Nitrogen enters a dry cabinet through its back panel and has to be spread over the full height behind three doors. The part that spreads it also stiffens the back panel, which has large openings on both sides.

Datum: the vertical centreline of the back panel, at mid-height between two ledges.
- The ledges are 1,606 mm apart and close the part's ends.
- The chamber's rear plane is 23.8 mm in front of the panel. Nothing may pass it.
- The openings begin 84 mm each side of the centreline.
- Gas enters from behind, 408 mm above mid-height, at up to 25 l/min.
- The three door bays are centred at mid-height and 545 mm above and below it.
- Pressure loss into the chamber should stay below 1 mbar.
- Goods pushed to the back must not block the gas.
- One 3.5 mm tapping screw goes in at the front, 773 mm above mid-height.
- 500 a year.

The back panel can serve as the fourth wall of the duct, so the part is an open channel of 1 mm DC01, laser cut, folded and powder coated after welding. It is 140 mm wide and fills the 23.8 mm depth. Its 12 mm lips turn outwards for spot welding, which makes it 164 mm wide overall and clears the openings by 2 mm a side. Welded on, it forms a closed box that stiffens the panel. Spot welds alone would let gas out along the lips, so sealant fills those seams and the ones at the ledges.

Gas leaves by twelve 3 mm holes, six in each side wall at 270 mm pitch, so each door bay gets four. In the side walls, goods against the front face cannot cover them. At 25 l/min the gas leaves at about 5 m/s (417 cm³/s through 85 mm²), which costs about 0.4 mbar. Speed inside the duct is under 0.2 m/s, so all the holes see nearly the same pressure. A 2.7 mm hole takes the tapping screw.

The part in OpenSCAD (millimetres):

```openscad
// Duct. Stiffens the back and spreads the nitrogen; the back and its ledges close it.
// Origin on the front face, on the centreline at mid-height; y runs down, z back to the panel.

$fn = 96;

DEPTH = 690;
HEIGHT = 1830;
INNER_D = 640;
INNER_H = 1660;
SKIN = 1.2;
THIN = 1;
LONG_BEND = 2;  // inside radius of the full-height bends, in thicknesses
TRIM = 25;
LIP = 12;
REAR_Y = TRIM + INNER_D;
FLOOR_Z = HEIGHT - SKIN - INNER_H;
LEDGE_Z = 1775;
UPRIGHT_L = LEDGE_Z - FLOOR_Z;
UPRIGHT_Z = (LEDGE_Z + FLOOR_Z) / 2;
DUCT_W = 140;
BOND_Z = 1745;
DUCT_D = DEPTH - REAR_Y - SKIN;

eps = 1;

// Space above a U with flanges: a trough w wide from floor_y up, open to both sides above lip_y.
module trough(w, floor_y, lip_y, floor_r, lip_r) {
    top = 2 * DUCT_D;
    side = w / 2 + 2 * LIP;
    offset(r = -lip_r) offset(delta = lip_r)
        offset(r = floor_r) offset(delta = -floor_r)
            polygon([
                [-side, top], [-side, lip_y], [-w / 2, lip_y], [-w / 2, floor_y],
                [w / 2, floor_y], [w / 2, lip_y], [side, lip_y], [side, top]
            ]);
}

// U section; its lips turn out.
module channel(w, depth, t, lip, bend = 1) {
    inner_r = bend * t;
    outer_r = inner_r + t;
    intersection() {
        difference() {
            trough(w, 0, depth - t, outer_r, inner_r);
            trough(w - 2 * t, t, depth, inner_r, outer_r);
        }
        translate([-w / 2 - lip, -eps])
            square([w + 2 * lip, depth + 2 * eps]);
    }
}

difference() {
    rotate([90, 0, 0])
        linear_extrude(height = UPRIGHT_L, center = true)
            channel(DUCT_W, DUCT_D, THIN, LIP, LONG_BEND);

    // gas outlets, four to a bay
    for (i = [0 : 5])
        translate([0, (i - 2.5) * 270, DUCT_D / 2])
            rotate([0, 90, 0])
                cylinder(r = 1.5, h = 2 * DUCT_W, center = true);

    translate([0, UPRIGHT_Z - BOND_Z, -eps])
        cylinder(r = 1.35, h = THIN + 2 * eps);
}
```
